This rail joins a removable drive pod to a float's hull. Distances run aft from its front end; heights run from the pod's flat top.

- Slot in the hull: 26.8 mm wide from 5.4 to 10.2 high, and 20.8 wide between lips from 1.1 to 5.4 high. A wall closes it ahead.
- The pod has M4 threads at 25, 73, 121 and 169, each 7.5 deep.
- Three sealed fittings stand on the pod at 145, 185 and 203, with 16 mm flanges, 9 high. They must not touch the slot.
- A lock pin, 6.4 in diameter, comes down 5 mm into the rail at 222.
- The pod pushes forward with up to 600 N.
- Users slide it by hand, often with sand in the slot.
- Sea water; 150 a year.

The rail must slide wet and gritty without grease, so it is acetal, which slips well and hardly swells. It is milled from bar: the volume is low and the fits matter.

It is a T, 230 mm long and 9.8 high. The head is 26 x 4 mm and the neck 20 wide, which leaves 0.4 mm a side. The head's front corners are cut by 2 x 4 mm and its front top edge by 2 mm, to find the slot.

Four countersunk M4 x 16 screws hold it, with heads flush in the sliding face and about 6 mm of thread in the pod. Each takes 150 N of the push.

The fittings stand in 16.5 mm holes and end 0.8 mm below the rail's top. These holes leave only 1.75 mm of neck on each side. Three screws lie ahead of them, so the weakened sections carry only the last screw's 150 N: on some 58 mm², 2.6 MPa.

The lock hole is 7.5 mm and countersunk, so the pin drops in with a little misalignment.

The model, in build123d:

```python
"""Pod rail."""

from build123d import *

DISH_Y = 408
POD_Y = 125
FLAT_X = 41.7
RAIL_AT, RAIL_L, RAIL_TOP = 61, 230, 51.5  # RAIL_TOP: from the pod's axis
RAIL_HEAD_W, RAIL_HEAD_H, RAIL_NECK, RAIL_LEAD = 26, 4, 20, 2
RAIL_SCREWS = (86, 134, 182, 230)
LOCK_EYE = 7.5
VENT_AT, AERIAL_AT, CHARGE_AT = 206, 246, 264
PORT_FLANGE = 16
HANG = (Align.CENTER, Align.CENTER, Align.MAX)
CUT = Mode.SUBTRACT
RAIL_H = RAIL_TOP - FLAT_X
LOCK_Y = DISH_Y
PORTS = (VENT_AT, AERIAL_AT, CHARGE_AT)


def outline_face(outline):
    """A face through (x, y) corners; (x, y, radius) is reached by an arc, clockwise if the radius is positive."""
    with BuildSketch() as face:
        with BuildLine():
            for a, b in zip(outline, outline[1:] + outline[:1]):
                if len(b) == 3:
                    RadiusArc(a[:2], b[:2], b[2])
                else:
                    Line(a[:2], b)
        make_face()
    return face.sketch


def turned(outline):
    """A body of revolution about z, from its (radius, z) outline."""
    with BuildPart() as body:
        with BuildSketch(Plane.XZ):
            add(outline_face(outline))
        revolve(axis=Axis.Z)
    return body.part


def countersunk(d, head, depth):
    """A clearance hole with the seat of an ISO 10642 head, below z = 0."""
    return turned([(0, 0.5), (head / 2 + 0.5, 0.5), (d / 2, (d - head) / 2), (d / 2, -depth), (0, -depth)])


M4_SEAT = (4.5, 9)
RAIL_PORT_D, LOCK_X = PORT_FLANGE + 0.5, LOCK_Y - POD_Y - RAIL_AT


def rail_plan(width):
    """Anticlockwise from the aft end; the head's front corners lead in."""
    side = [(RAIL_L, width / 2), *([(2 * RAIL_LEAD, width / 2), (0, width / 2 - RAIL_LEAD)] if width > RAIL_NECK else [(0, width / 2)])]
    return [(RAIL_L, -width / 2), *side, *[(x, -y) for x, y in side[:0:-1]]]


with BuildPart() as rail:  # x runs aft, its top is z = 0
    for width, depth in ((RAIL_HEAD_W, RAIL_HEAD_H), (RAIL_NECK, RAIL_H)):
        with BuildSketch():
            Polygon(*rail_plan(width), align=None)
        extrude(amount=-depth)
    with Locations(*[(z - RAIL_AT, 0, 0) for z in RAIL_SCREWS]):
        add(countersunk(*M4_SEAT, RAIL_H), mode=CUT)
    with Locations(*[(z - RAIL_AT, 0, 0) for z in PORTS]):
        Cylinder(RAIL_PORT_D / 2, RAIL_H, align=HANG, mode=CUT)
    with Locations((LOCK_X, 0, 0)):
        add(countersunk(LOCK_EYE, LOCK_EYE + 1, RAIL_H), mode=CUT)
    with BuildSketch(Plane.XZ):
        Polygon((0, 0), (0, -RAIL_LEAD), (RAIL_LEAD, 0), align=None)
    extrude(amount=RAIL_HEAD_W, both=True, mode=CUT)

result = rail.part
```
